In a robot's spring balancer, this piece pulls a piston against two springs. Count distances backward from the axis of the pin that draws it. The eye on that pin ends in a shoulder at 70 mm, with an M24 thread 33 mm deep. The piston has a 28 mm bore 36 mm long, whose front end lies at 488 mm, and the springs push it backward. Two graphite-plugged bronze bushes, 39.97 mm inside when pressed in, guide the piece without grease. They and a wiper cover the stretch from 74 to 282 mm at the shortest stroke, and lie 152 mm further back at the longest. The pull swings between 8.5 and 17 kN in every cycle, in dusty air.

The smooth length has to serve the bushes at both ends of the stroke, from 74 to 434 mm. It runs from 70 to 488 mm, where it ends in the shoulder for the piston. It is ground to 39.90 mm and hard-chromed to about 39.93 mm, which leaves 0.04 mm of play in the bushes and a hard surface against dust.

Behind the shoulder, a 27.94 mm seat centres the piston. The springs push the piston off the tail, so an M24 thread 34 mm long takes a nut there. The front has an M24 stud of 28 mm for the eye.

Both threads end in reliefs of 19.6 mm diameter, the weakest sections: 17,000 N / 302 mm² = 56 MPa, which C45 bears well. I start from bright bar, turn and thread the ends, then grind and chrome the middle.

CAD program (build123d, mm):

```python
"""Balancer rod. z = 0 is the axis of the pin that draws it; backward is -z, so 70 mm in the brief is z = -70."""

import math
from typing import NamedTuple
from build123d import *

SIDE = Rot(90, 0, 0)  # the plane of the arm: x to the rear, y up, z toward the near side
FLIP = Rot(180, 0, 0)


def polar(radius, degrees, start=(0, 0)):
    return (start[0] + radius * math.cos(math.radians(degrees)), start[1] + radius * math.sin(math.radians(degrees)))


def circle_of(count, diameter, first=0):
    return tuple(polar(diameter / 2, first + 360 * k / count) for k in range(count))


def up(x, y, z, turn=0):
    """A face that looks along +z."""
    return Pos(x, y, z) * Rot(0, 0, turn)


def down(x, y, z, turn=0):
    """A face that looks along -z."""
    return up(x, y, z, turn) * FLIP


METRIC = {3: (0.5, 5.5, 2.5, 3.4, 6.5), 4: (0.7, 7, 3, 4.5, 8), 5: (0.8, 8.5, 4, 5.5, 10), 6: (1, 10, 5, 6.6, 11), 8: (1.25, 13, 6, 9, 15),
          10: (1.5, 16, 8, 11, 18), 12: (1.75, 18, 10, 13.5, 20), 16: (2, 24, 14, 17.5, 26), 20: (2.5, 30, 17, 22, 33), 24: (3, 36, 19, 26, 40)}


class Bolts(NamedTuple):
    """A group of cap screws. face: the tapped face in its piece; grip: from there to the heads."""
    size: int
    length: int
    grip: float
    spots: tuple
    face: Location = Pos()
    fine: float = 0  # the pitch, if it isn't coarse

    @property
    def pitch(self):
        return self.fine or METRIC[self.size][0]

    @property
    def depth(self):
        return self.length - self.grip + max(2, math.ceil(1.5 * self.pitch))

    @property
    def drilled(self):
        return self.length - self.grip + 2 + math.ceil(2.5 * self.pitch)

    def holes(self, face, sunk=0):
        """Their clearance holes in the clamped piece; face bears the heads, sunk below its surface."""
        return Holes(face, self.spots, METRIC[self.size][3], self.grip, METRIC[self.size][4], sunk)


class Holes(NamedTuple):
    """Plain holes below a face, with a counterbore or spot face above it."""
    face: Location
    spots: tuple
    d: float
    depth: float
    sink_d: float = 0
    sunk: float = 0


class Seat(NamedTuple):
    """A machined face, land across, with a stepped bore: (diameter, depth), widest first."""
    face: Location
    land: float
    steps: tuple = ()
    seal: float = 0  # the depth of the lead-in, where a seal enters
    sealed: int = 0  # the step that it enters

    @property
    def lead_ins(self):
        """Depth and angle of the chamfer at each step that has one."""
        return {0: (LEAD_IN, 45)} | ({self.sealed: (self.seal, SEAL_ANGLE)} if self.seal else {}) if self.steps else {}


class Round(NamedTuple):
    """A turned piece that begins at z = start: steps (diameter, up to z) outside and inside; every edge is chamfered."""
    start: float
    outside: tuple
    inside: tuple = ()
    edge: float = 0.5

    def line(self, way):
        """Points (radius, z) of the outside (way 1) or the inside (-1)."""
        steps = self.outside if way > 0 else self.inside or ((0, self.outside[-1][1]),)
        radii = [-way * math.inf, *(d / 2 for d, _ in steps), -way * math.inf]
        points, low = [], self.start
        for (before, r, after), (_, high) in zip(zip(radii, radii[1:], radii[2:]), steps):
            first, last = (bool(r) and way * (r - other) > self.edge for other in (before, after))
            points += [(r - way * self.edge, low), (r, low + self.edge)] if first else [(r, low)]
            points += [(r, high - self.edge), (r - way * self.edge, high)] if last else [(r, high)]
            low = high
        return points


class Motor(NamedTuple):
    """z = 0 is the flange's face; the shaft points to +z."""
    square: float
    corner_d: float
    flange: float
    spigot: float
    circle: float
    screw: int
    shaft_d: float
    shaft: float
    collar: float  # the shaft's shoulder
    key: tuple  # width, height above the axis
    end_screw: tuple  # size, length, thickness of what it clamps the gear with
    body: float
    brake: tuple  # diameter, length
    encoder: tuple
    kg: float


class Gears(NamedTuple):
    module: float
    pinion: int
    wheel: int
    width: float
    web: float
    pilot: float

    @property
    def distance(self):
        return self.module * (self.pinion + self.wheel) / 2


SHOULDER = (-300, 570)
LOWER_ARM, FOREARM = 950, 1010
FLANGE_AHEAD = 170
BASE_TURN, ARM_LEAN, FOREARM_RISE = -36, 30, 11
ARM_ANGLE = 90 - ARM_LEAN
ELBOW = polar(LOWER_ARM, ARM_ANGLE, SHOULDER)
WRIST = polar(FOREARM, 180 - FOREARM_RISE, ELBOW)
AT_BASE = Rot(0, 0, BASE_TURN)
AT_FOREARM = SIDE * up(*ELBOW, 0, -FOREARM_RISE)
AT_WRIST = Pos(WRIST[0], 0, WRIST[1])
STOCK = 4
LEAD_IN = 1
SEAL_ANGLE = 30
BIG_MOTOR = Motor(180, 232, 18, 114.3, 200, 12, 35, 79, 29, (10, 20.5), (8, 25, 6), 150, (150, 55), (116, 45), 23)
LONG_MOTOR = BIG_MOTOR._replace(body=187, kg=28)
SMALL_MOTOR = Motor(100, 134, 10, 95, 115, 8, 16, 39, 24, (5, 10), (5, 12, 3), 110, (86, 40), (72, 35), 5.6)
GEARS_1 = Gears(2.5, 28, 105, 24, 14, 136)
TUNNEL = (320, 520, 170)  # width, face from the axis, top
TUNNEL_MOUTH = (260, 104, 92)  # width, height, centre above the floor
PANEL_FACE = Pos(0, TUNNEL[1], TUNNEL_MOUTH[2]) * Rot(0, 0, 180) * SIDE
PANEL = (304, 144, 6)
WASHER_6 = (6.4, 12, 1.6)
GASKET_GAP = WASHER_6[2]
TUNNEL_FLOOR = TUNNEL_MOUTH[2] - TUNNEL_MOUTH[1] / 2
EARTH_BAR, EARTH_PITCH = (112, 16, 10), 14
EARTH_BAR_SCREWS = Bolts(6, 20, EARTH_BAR[2], ((-48, 0), (48, 0)), up(92, 418, TUNNEL_FLOOR + 6, 90))  # its two bosses are left bare
EARTH_TERMINALS = Bolts(5, 8, 0, tuple(((k - 2.5) * EARTH_PITCH, 0) for k in range(6)), up(0, 0, EARTH_BAR[2]))
MOTOR_1_TURN = 84
SOCKET_SPOTS = ((-64, -26), (64, -26))
SOCKET_TAIL = 14
UNION_SPOTS, BULKHEAD_TAIL = ((-78, 32), (-44, 32)), 14
EARTH_SPOT = (-110, 32)
MOTOR_1_SPOT = polar(GEARS_1.distance, MOTOR_1_TURN)
MOTOR_1_PAD = 336
AT_SHOULDER = SIDE * Pos(*SHOULDER)
MOTOR_1_SCREWS = Bolts(12, 35, BIG_MOTOR.flange, circle_of(4, BIG_MOTOR.circle, 45), up(*MOTOR_1_SPOT, MOTOR_1_PAD, 90))
MOTOR_2_SCREWS = MOTOR_1_SCREWS._replace(face=AT_SHOULDER * down(0, 0, -50))
TIP_HALF = 75
MOTOR_3_TURN = 110  # its plugs and their cables stay behind the forearm
MOTOR_3_SCREWS = MOTOR_2_SCREWS._replace(face=down(0, 0, -65, MOTOR_3_TURN))
CAM_WIDTH = 14
PLUNGER_LEVEL = 8
MOTOR_4_PAD = 0
MOTOR_4_SCREWS = Bolts(8, 20, SMALL_MOTOR.flange, circle_of(4, SMALL_MOTOR.circle, 45), up(-FLANGE_AHEAD, 0, MOTOR_4_PAD, 90))
OUTLET_SCREWS = Bolts(6, 12, 3, ((-14, 0), (14, 0)), Pos(-250, -20, -14) * Rot(0, 0, -90) * SIDE)
AT_SWITCH = up(-74, TIP_HALF - CAM_WIDTH / 2, MOTOR_4_PAD)
SWITCH = (50, 30, 2 * PLUNGER_LEVEL)
SWITCH_SOCKET = 12
ROD_D = 40
ROD_UNDERSIZE = 0.1  # as ground; chromed, the rod is 40 e7 to ISO 286, and runs free in the pressed bushes
ROD_EYE = (36, 36, 70, 68)  # radius, thickness, to its shoulder, width there: unpinned, the shoulder rests on the guide tube's flange
ROD_THREAD, ROD_STUDS, PISTON_AT, PISTON = 24, (28, 34), 504, (204, 20, 28)
SPRING_STEP = 8
OUTLET_ANGLE = (76, 16, 22, 44, 3)  # width, below the screws, above them, forward, thickness
HOSE_ELBOW = (9, 22)  # height and reach of its port
HOSE_D = 8
OUTLET_SPOTS = ((-25, 20), (0, 31), (25, 26))  # across, forward: two air couplers and the signal socket
SOCKET_PLUG_END = (12, 10, 22)  # M12 x 1 to IEC 61076-2-101, from and to so far behind the socket's shoulder
NUT_AT = -PISTON_AT - PISTON[1]
ROD = Round(NUT_AT - ROD_STUDS[1], ((ROD_THREAD, NUT_AT + 6), (PISTON[2] - 0.06, 2 * SPRING_STEP - PISTON_AT), (ROD_D - ROD_UNDERSIZE, -ROD_EYE[2]), (ROD_THREAD, ROD_STUDS[0] - ROD_EYE[2])), edge=1.5)
THREAD_RELIEF = (19.6, 6)  # DIN 76
ROD_RELIEFS = (NUT_AT, -ROD_EYE[2])


def turned(profile):
    """A solid of revolution about z from points (radius, z), or (radius, z, rounding)."""
    with BuildPart() as part:
        with BuildSketch(Plane.XZ) as sketch:
            Polygon(*[p[:2] for p in profile], align=None)
            for r, z, rounding in (p for p in profile if len(p) == 3):
                fillet(sketch.vertices().sort_by_distance((r, z, 0))[0], rounding)
        revolve(axis=Axis.Z)
    return part.part


def ring(bore, outside, z0, z1):
    return turned([(bore / 2, z0), (outside / 2, z0), (outside / 2, z1), (bore / 2, z1)])


def cutters(feature):
    """What machining a seat, a group of plain holes or a group of tapped holes takes away."""
    if isinstance(feature, Seat):
        over = STOCK + 3
        leads = {k: (deep * math.tan(math.radians(angle)), deep) for k, (deep, angle) in feature.lead_ins.items()}
        mouth = feature.steps[0][0] / 2 + leads[0][0] if feature.steps else 0
        profile, level = [(0, over), (feature.land / 2, over), (feature.land / 2, 0)] if feature.land else [(0, over), (mouth, over)], 0
        for k, (d, depth) in enumerate(feature.steps):
            profile += [(d / 2 + leads[k][0], level), (d / 2, level - leads[k][1])] if k in leads else [(d / 2, level)]
            profile.append((d / 2, level := -depth))
        return [feature.face * turned([*profile, (0, level)])]
    if isinstance(feature, Bolts):
        r, core = feature.size / 2, (feature.size - feature.pitch) / 2
        tool = turned([(0, 1), (r, 1), (r, -feature.depth), (core, -feature.depth), (core, -feature.drilled), (0, -feature.drilled - 0.36 * core)])
    else:
        r, top = feature.d / 2, feature.sunk + 1
        head = [(feature.sink_d / 2, top), (feature.sink_d / 2, 0), (r, 0)] if feature.sunk else [(r, top)]
        tool = turned([(0, top), *head, (r, -feature.depth - 1), (0, -feature.depth - 1 - 0.36 * r)])
    return [feature.face * Pos(*spot) * tool for spot in feature.spots]


def machine(features):
    """Cuts the features from the part that is being built."""
    for kind in (Seat, Bolts, Holes):
        if tools := [tool for feature in features if isinstance(feature, kind) for tool in cutters(feature)]:
            add(tools, mode=Mode.SUBTRACT, clean=kind is Seat)


def round_piece(shape, *features):
    with BuildPart() as part:
        add(turned(shape.line(1) + shape.line(-1)[::-1]))
        machine(features)
    return part.part


def motor_sockets(motor):
    """The mouths of the power and the encoder socket; each looks along the motor's +x."""
    return [Pos(x + 20, 0, z) * Rot(0, 90, 0) for x, z in
            ((motor.square / 2, 28 - motor.body), (motor.encoder[0] / 2, -motor.body - motor.brake[1] - motor.encoder[1] / 2))]


def point(place, x=0, y=0, z=0):
    return [round(v, 4) for v in (place * Pos(x, y, z)).position]


def heading(place, x=0, y=0, z=1):
    return [round(v, 7) for v in ((place * Pos(x, y, z)).position - place.position).normalized()]


UP = [0, 0, 1]
FAR = [0, 1, 0]
FRONT = [-1, 0, 0]
REAR = [1, 0, 0]
AT_MOTOR_1, AT_MOTOR_2 = MOTOR_1_SCREWS.face * FLIP, MOTOR_2_SCREWS.face * FLIP
AT_MOTOR_3 = AT_FOREARM * MOTOR_3_SCREWS.face * FLIP
AT_MOTOR_4 = AT_WRIST * MOTOR_4_SCREWS.face * FLIP
AT_OUTLETS = AT_WRIST * OUTLET_SCREWS.face
OUTLETS = [AT_OUTLETS * Pos(x, OUTLET_ANGLE[2] - OUTLET_ANGLE[4], z) * SIDE for x, z in OUTLET_SPOTS]
ELBOWS = [face * down(0, 0, -BULKHEAD_TAIL, turn) for face, turn in zip(OUTLETS, (180, 170))]
AT_BAR = AT_BASE * EARTH_BAR_SCREWS.face
AT_PANEL = AT_BASE * PANEL_FACE * Pos(0, 0, GASKET_GAP)
SOCKETS, UNIONS = ([AT_PANEL * Pos(*spot, PANEL[2]) for spot in spots] for spots in (SOCKET_SPOTS, UNION_SPOTS))
AT_EARTH = AT_PANEL * down(*EARTH_SPOT, 0)
INSIDE = heading(AT_EARTH)
AXIS_AMPS = (16, 17.2, 12.2, 4)  # at each joint's rated torque
MOTOR_LEADS = (4, 6, 4, 1)  # mm2 of phases and earth


def plug(on, by, face, exit=None, **more):
    return {"on": on, "by": by, "at": point(face), "out": heading(face), **({"exit": exit} if exit else {}), **more}


ENDS = {name: plug(f"{piece} housing-1", f"heavy-duty {pins}", place * down(0, 0, -SOCKET_TAIL), drawn=f"{piece} insert-1", amps=amps, mm2=mm2, keyed="coding pins", fitted_in_place=True)
        for place, (name, piece, pins, amps, mm2) in zip(SOCKETS, (("power", "Power socket", 21, 40, 6), ("signal", "Socket", 72, 10, 2.5)))}
ENDS["battery"] = {"board": "Battery board-1", "ref": "J1", "fitted_in_place": True}
ENDS["earth"] = {"on": "Earth screw-1", "by": "ring M8", "at": point(AT_EARTH), "out": heading(AT_EARTH, 0, 1, 0), "row": INSIDE}
for k, spot in enumerate(EARTH_TERMINALS.spots, 1):
    ENDS[f"bar{k}"] = {"on": f"Terminal screw-{k}", "by": "ring M5", "at": point(AT_BAR * EARTH_TERMINALS.face, *spot), "out": heading(AT_BAR, 0, 1, 0), "row": UP}
ENDS["overrun"] = plug("Limit switch body-1", "M12 4", AT_WRIST * AT_SWITCH * Pos(-SWITCH[0] - SWITCH_SOCKET, 0, PLUNGER_LEVEL) * Rot(0, -90, 0), UP)
ENDS["gripper"] = plug("Gripper socket-1", "M12 12", OUTLETS[2] * down(0, 0, -SOCKET_PLUG_END[2]), FAR)
CABLES = [{"kind": "12x0.25 robot cable", "from": "signal", "to": "gripper", "cores": [
    [net, str(33 + k), str(1 + k), colour, 1 if k < 2 else 0.1] for k, (net, colour) in enumerate(zip(
        ["TOOL_24V", "TOOL_0V", *(f"TOOL_IO{n}" for n in range(1, 11))], "brown blue white green pink yellow black grey red violet grey-pink red-blue".split()))]}]
CABLES += [{"kind": "4x0.25 robot cable", "from": "signal", "to": "overrun", "cores": [
    [net, str(45 + k), str(1 + k), colour, 0.1] for k, (net, colour) in enumerate(zip(("STOP_A", "STOP_A_BACK", "STOP_B", "STOP_B_BACK"), ("brown", "white", "blue", "black")))]}]
WIRES = [["PE", "power.PE", "bar1.1", "6 mm2 green-yellow flex"], ["PE", "earth.1", "bar2.1", "6 mm2 green-yellow flex"]]
for k in (1, 2):
    ENDS[f"union{k}"] = plug(f"Air union-{k}", "fitting", UNIONS[k - 1] * down(0, 0, 1 - BULKHEAD_TAIL))
    ENDS[f"outlet{k}"] = plug(f"Hose elbow-{k}", "fitting", ELBOWS[k - 1] * Pos(HOSE_ELBOW[1], 0, HOSE_ELBOW[0]) * Rot(0, 90, 0))
    CABLES.append({"kind": "black PU hose 8x5", "d": HOSE_D, "finish": "black rubber", "from": f"union{k}", "to": f"outlet{k}"})
for axis, size, number, unit, place, exits in ((1, "Main", 1, BIG_MOTOR, AT_MOTOR_1, (FRONT, FRONT)), (2, "Shoulder", 1, LONG_MOTOR, AT_MOTOR_2, (FAR, FAR)),
                                               (3, "Main", 2, BIG_MOTOR, AT_MOTOR_3, [heading(AT_MOTOR_3, 0, 1, 0)] * 2), (4, "Wrist", 1, SMALL_MOTOR, AT_MOTOR_4, (UP, REAR))):
    kinds = ("M17 6", "M12 8") if unit is SMALL_MOTOR else ("M40 6", "M17 8")
    amps, mm2 = AXIS_AMPS[axis - 1], MOTOR_LEADS[axis - 1]
    for name, part, kind, mouth, way in zip(("motor", "encoder"), ("housing", "encoder"), kinds, motor_sockets(unit), exits):
        ENDS[f"{name}{axis}"] = plug(f"{size} motor {part}-{number}", kind, place * mouth, way, keyed="cut to reach only its own motor")
    # net, contact of the power socket, contact of the motor's plug as it is marked, colour, amps
    phases = [(phase, 3 * axis - 2 + k, phase, colour, amps) for k, (phase, colour) in enumerate(zip("UVW", ("brown", "black", "grey")))]
    leads = [(f"3x{mm2} screened", phases)] if unit is SMALL_MOTOR else [(f"1x{mm2} screened", [phase]) for phase in phases]
    leads += [("2x0.5", [("BRAKE", 11 + 2 * axis, "+", "red", 1), ("BRAKE_0V", 12 + 2 * axis, "-", "blue", 1)])]
    signal = zip(("5V", "0V", "DATA_P", "DATA_N", "PTC_A", "PTC_B", "BAT", "BAT_0V"), ("red", "blue", "green", "yellow", "grey", "pink", "brown", "white"), (0.15, 0.15, *[0.01] * 6))
    CABLES += [{"kind": f"{kind} robot cable 600 V", "from": "power", "to": f"motor{axis}",
                "cores": [[f"M{axis}_{net}", str(first), second, colour, load] for net, first, second, colour, load in cores]} for kind, cores in leads]
    CABLES += [{"kind": "8x0.25 screened robot cable", "from": "signal", "to": f"encoder{axis}",
                "cores": [[f"E{axis}_{net}", str(8 * axis - 8 + k), str(k), colour, load] for k, (net, colour, load) in enumerate(signal, 1)]}]
    WIRES += [["PE", f"bar{axis + 2}.1", f"motor{axis}.PE", f"{mm2} mm2 green-yellow flex 600 V"],
              [f"VBAT>E{axis}_BAT", f"battery.{2 * axis - 1}", f"signal.{8 * axis - 1}", "AWG24 red", 0.01],
              [f"GND>E{axis}_BAT_0V", f"battery.{2 * axis}", f"signal.{8 * axis}", "AWG24 black", 0.01]]

with BuildPart() as rod:
    add(round_piece(ROD))
    add([ring(THREAD_RELIEF[0], ROD_THREAD + 1, z, z + THREAD_RELIEF[1]) for z in ROD_RELIEFS], mode=Mode.SUBTRACT)

result = rod.part
```
